- Carries one wheel of a 350 kg skid-steered robot on its axle, and drives it. The robot's water jet can press it down with another 3 kN.
- Datum: the axle's shoulder, 45 mm across. A 40 mm nose runs 18.5 mm outward from it. The axle is weldable structural steel.
- Wheel: a flat 4 mm steel centre with a 40.4 mm bore, which must also sit on the nose. Five M12 studs on a 114.3 mm circle; the wheel's dish is 175 mm inside.
- Studs are bought: knurl 13.04 mm, 10 mm long; head 18 mm across and 4 mm thick, on the vehicle's side.
- The bearing housing ends 10 mm inboard of the datum.
- Loads: 670 N m of drive, 1.6 kN upward, and 1.3 kN sideways at the tyre's 305 mm radius when turning.
- Often under water. 160 a year.

The side load governs: 1.3 kN × 305 mm bends the hub by about 400 N m. A flat plate is enough, so I laser-cut it from S355 and weld it to the axle. The weld runs round the 45 mm shoulder, on the vehicle's side; round the nose it would hold the wheel off the plate.

The worst stud pulls 400,000 / (2.5 × 57) = 2.8 kN, 34.7 mm outside the weld. A fifth of the weld circle, 28.3 mm, resists it. At 12 mm thick that gives about 143 MPa; at 8 mm it would be about 322, too close to the yield of 355.

The bore is 40.3 mm. The nose stands 6.5 mm out of the plate, so it centres the wheel as well. The outline is a pentagon with 16 mm of steel round each stud's centre. Its corners reach 73 mm from the axis, inside the dish's 87.5. The stud holes are reamed to 13 mm after cutting, so that the knurls bite evenly. The stud heads clear the housing by 6 mm. Hub and axle are nickel-plated after welding, as they are often under water.

The part in build123d (millimetres):

```python
"""Hub."""

import math
from build123d import *

def sin(angle):
    return math.sin(math.radians(angle))


def cos(angle):
    return math.cos(math.radians(angle))


def polar(radius, angle, centre=(0, 0)):
    return (centre[0] + radius * cos(angle), centre[1] + radius * sin(angle))


def ring(radius, count, first=0, centre=(0, 0)):
    return [polar(radius, first + 360 * k / count, centre) for k in range(count)]


def shifted(points, by, closed=False):
    """The same run of corners, moved square to its left."""
    out = []
    for k, p in enumerate(points):
        legs = [(points[k - 1], p)] * (closed or k > 0) + [(p, points[(k + 1) % len(points)])] * (closed or k < len(points) - 1)
        ways = [(Vector(*b[:2]) - Vector(*a[:2])).normalized() for a, b in legs]
        mitre = (ways[0] + ways[-1]) * (by / (1 + ways[0].dot(ways[-1])))
        out.append((p[0] - mitre.Y, p[1] + mitre.X))
    return out


def corner_run(points):
    """Lines (start, end) and arcs (start, middle, end) round closed corners. A corner's third number is a radius, or a chamfer if negative."""
    corners = []
    for k, p in enumerate(points):
        here, size = Vector(*p[:2]), p[2] if len(p) > 2 else 0
        back, on = ((Vector(*q[:2]) - here).normalized() for q in (points[k - 1], points[(k + 1) % len(points)]))
        half = back.get_angle(on) / 2
        if size > 0:
            leg = size * cos(half) / sin(half)
            corners.append((here + back * leg, here + (back + on).normalized() * (size / sin(half) - size), here + on * leg))
        else:
            corners.append((here - back * size, here - on * size))
    run = [part for k, corner in enumerate(corners) for part in (corner, (corner[-1], corners[(k + 1) % len(corners)][0]))]
    return [part for part in run if (part[0] - part[-1]).length > 1e-5]


def outline(points, plane=Plane.XY):
    """A sketch inside closed corners."""
    if sum(a[0] * b[1] - a[1] * b[0] for a, b in zip(points, [*points[1:], points[0]])) < 0:
        points = points[::-1]
    return plane * Face(Wire([Edge.make_line(*part) if len(part) == 2 else Edge.make_three_point_arc(*part) for part in corner_run(points)]))


WHEEL_STUDS = ring(114.3 / 2, 5)
HUB_T = 12
HUB_EDGE = 16


def drill(plane, spots, diameter, depth):
    """Holes that go in from the plane, against its normal."""
    with Locations(*[plane.location * Pos(*spot) for spot in spots]):
        Cylinder(diameter / 2, depth, align=(Align.CENTER, Align.CENTER, Align.MAX), mode=Mode.SUBTRACT)


def level(z):
    return Plane.XY.offset(z)


CENTRE = [(0, 0)]

with BuildPart() as piece:
    extrude(outline([(*p, HUB_EDGE) for p in shifted(WHEEL_STUDS, -HUB_EDGE, closed=True)]), HUB_T)
    drill(level(HUB_T), CENTRE, 40.3, HUB_T)
    drill(level(HUB_T), WHEEL_STUDS, 13, HUB_T)

result = piece.part
```
